- Closes the neutral end of one breaker pole. With the base's half it forms the hook behind the neutral busbar and covers the neutral contact finger.
- Datum: the finger's pivot; x toward the neutral bar, y toward the breaker's front, heights from the base's seam.
- Bar: 12 mm wide, 5 or 10 thick, centred at x 16, front face at y 5.5.
- Base's half: hook's inner face at y -6, tip at x 16.6; the nose ends at x 22.5.
- Finger: 1.5 mm thick, 0.1 above the seam, on a 3 mm stud 2.9 high. It swings 26° rearward. At rest its spring presses it on this part at x 8, y -0.1, with about 4 N.
- A 5.7 mm rivet tube passes at (-3.4, -6.7). The base has a 3 mm hole, 4.9 deep, at (15, 26).
- The cover closes at height 6.6, with a notch 2 mm high in its end wall.
- Mains parts inside; 300,000 a year.

The cap has to carry on the base's hook, let the finger swing and stay put once the cover is on. I mould it in flame-retardant PA6-GF30, because mains parts lie behind it.

It is a shell with walls of 1.4 to 1.6 mm, but 1.9 mm over the hook's core and 2.1 to 2.9 mm behind it, open toward the base. The finger's slot is a notch 1.8 mm deep in the seam face, which leaves 0.2 mm above the 1.5 mm finger. As the notch opens at the seam, the tool needs no slide. Its end at y -0.1 is the finger's stop. The hook is cored out through the same notch, so it isn't a solid lump.

A boss ends 0.5 mm above the finger, so the finger can't climb off its stud, and takes the stud's last 0.8 mm in a 3.1 mm bore. A 2.9 mm peg reaches 2.5 mm into the base's hole and locates the far end. The rivet tube passes through a 5.9 mm hole. A rim 2 mm high fills the cover's notch, and the cover traps the cap.

CAD program (OpenSCAD, mm):

```openscad
// Nose cap. The axes run as in the brief, but from another origin:
// the finger's pivot is at x 104, y 6, and the base's seam at z 6.9.

$fn = 96;
eps = 0.01;

POLE = 27;
MID = POLE / 2;
WALL = 1.6;
DRAFT = 0.6;
COVE = 0.8;
RIGHT = 111.3;
TOE = -6.5;
END_FACE = [[95, -5], [99.5, TOE]];
END_WALL = [106.3, TOE, 1.8];  // x, y, radius
NEUTRAL_NOSE = [[120.6, TOE], [120.6, 0], [113.2, 0], [113.2, 11.5], [116.2, 11.5], [126.5, 24.7], [126.5, 37.5]];
NOSE_ROOM = [[111.6, -4.9], [111.6, 12.9], [115.4, 12.9], [124.9, 25.2], [124.9, 36.5]];
NOSE_SEAM = 6.9;
CAP_RIM = 15.5;
CAP_START = 93.5;
CAP_END = 17.5;
TUBE_D = 5.4;
END_RIVET = [100.6, -0.7];
FINGER_AT = [104, 6];
FINGER_Z = [7, 8.5];
CAP_PEG = [119, 32];

function left_of(a, b) = let (v = (b - a) / norm(b - a)) [-v.y, v.x];

// The corners of a counterclockwise outline, with its sides moved inwards by d.
function inset(points, d) =
    let (n = len(points))
    [for (i = [0 : n - 1])
        let (
            before = left_of(points[(i + n - 1) % n], points[i]),
            after = left_of(points[i], points[(i + 1) % n])
        )
        points[i] + d * (before + after) / (1 + before * after)];

// A solid through insets of one outline; levels are [inset, z], from the bottom up.
module layers(points, levels) {
    n = len(points);
    top = len(levels) - 1;
    polyhedron(
        points = [for (level = levels) for (p = inset(points, level[0])) [p.x, p.y, level[1]]],
        faces = [
            [for (i = [0 : n - 1]) i],
            for (k = [0 : top - 1]) for (i = [0 : n - 1])
                let (j = (i + 1) % n, low = k * n, high = low + n)
                each [[low + i, high + i, high + j], [low + i, high + j, low + j]],
            [for (i = [n - 1 : -1 : 0]) top * n + i]
        ],
        convexity = 6
    );
}

// Extrudes an outline from one height to another; it narrows on the way by the draft.
module pad(points, start, end, slope = DRAFT) {
    narrow = abs(end - start) * tan(slope);
    layers(points, end > start ? [[0, start], [narrow, end]] : [[narrow, end], [0, start]]);
}

// A drafted pocket with rounded corners at its floor.
module hollow(points, start, floor_z) {
    steps = 24;
    centre_z = floor_z - COVE;
    centre_in = (centre_z - start) * tan(DRAFT) + COVE / cos(DRAFT);
    layers(points, [
        [-eps * tan(DRAFT), start - eps],
        for (i = [0 : steps])
            let (a = DRAFT + (90 - DRAFT) * i / steps)
            [centre_in - COVE * cos(a), centre_z + COVE * sin(a)]
    ]);
}

module disc(centre, d, bottom, top) {
    translate([centre.x, centre.y, bottom])
        cylinder(d = d, h = top - bottom);
}

start = CAP_START + 0.15;
corner = [[start, -3.8], each END_FACE];
slot_end = 5.9;

module shell() {
    difference() {
        pad([each corner, each NEUTRAL_NOSE, [RIGHT - 0.2, 45], [108.6, 45],
             [104.4, 34], [104.4, 11.5], [start, 11.5]], MID, NOSE_SEAM);
        hollow([[90, 1.4], [95.8, -3.6], [99.8, TOE + WALL], each NOSE_ROOM,
                [RIGHT - 0.8, 43.6], [RIGHT - 2, 47], [90, 47]], NOSE_SEAM, MID - 1.6);
        pad([[115.4, -8], [122, -8], [122, slot_end], [110, slot_end], [110, -2.7], [115.4, -4.6]],
            NOSE_SEAM - eps, FINGER_Z[1] + 0.2, 0);
        pad([[113, -3.6], [115.5, -4.4], [119, -4.4], [119, -1.6], [113, -1.6]],
            FINGER_Z[1] + 0.2 - eps, MID - 1.9, 0);
    }
}

module end_wall() {
    r = END_WALL[2];
    rounded = [for (a = [-90 : 3.75 : 0])
        [END_WALL[0] - r * (1 - cos(a)), END_WALL[1] + r * (1 + sin(a))]];
    pad([each corner, each rounded, [106.3, CAP_END - 0.1], [104.7, CAP_END - 0.1],
         [104.7, TOE + WALL], [99.8, TOE + WALL], [95.8, -3.6], [start, -1.7]], MID, CAP_RIM, 0);
}

module peg() {
    bottom = NOSE_SEAM - 2.5;
    height = MID - 1.6 - bottom;
    translate([CAP_PEG.x, CAP_PEG.y, bottom])
        cylinder(r1 = 2.9 / 2 - height * tan(0.5), r2 = 2.9 / 2, h = height + eps);
}

difference() {
    union() {
        shell();
        end_wall();
        disc(FINGER_AT, 5.4, FINGER_Z[1] + 0.5, MID - 1.6 + eps);
        peg();
    }
    disc(FINGER_AT, 3.1, FINGER_Z[1], MID - 1.6);
    disc(END_RIVET, TUBE_D + 0.5, MID - 1.6 - eps, MID + eps);
}
```
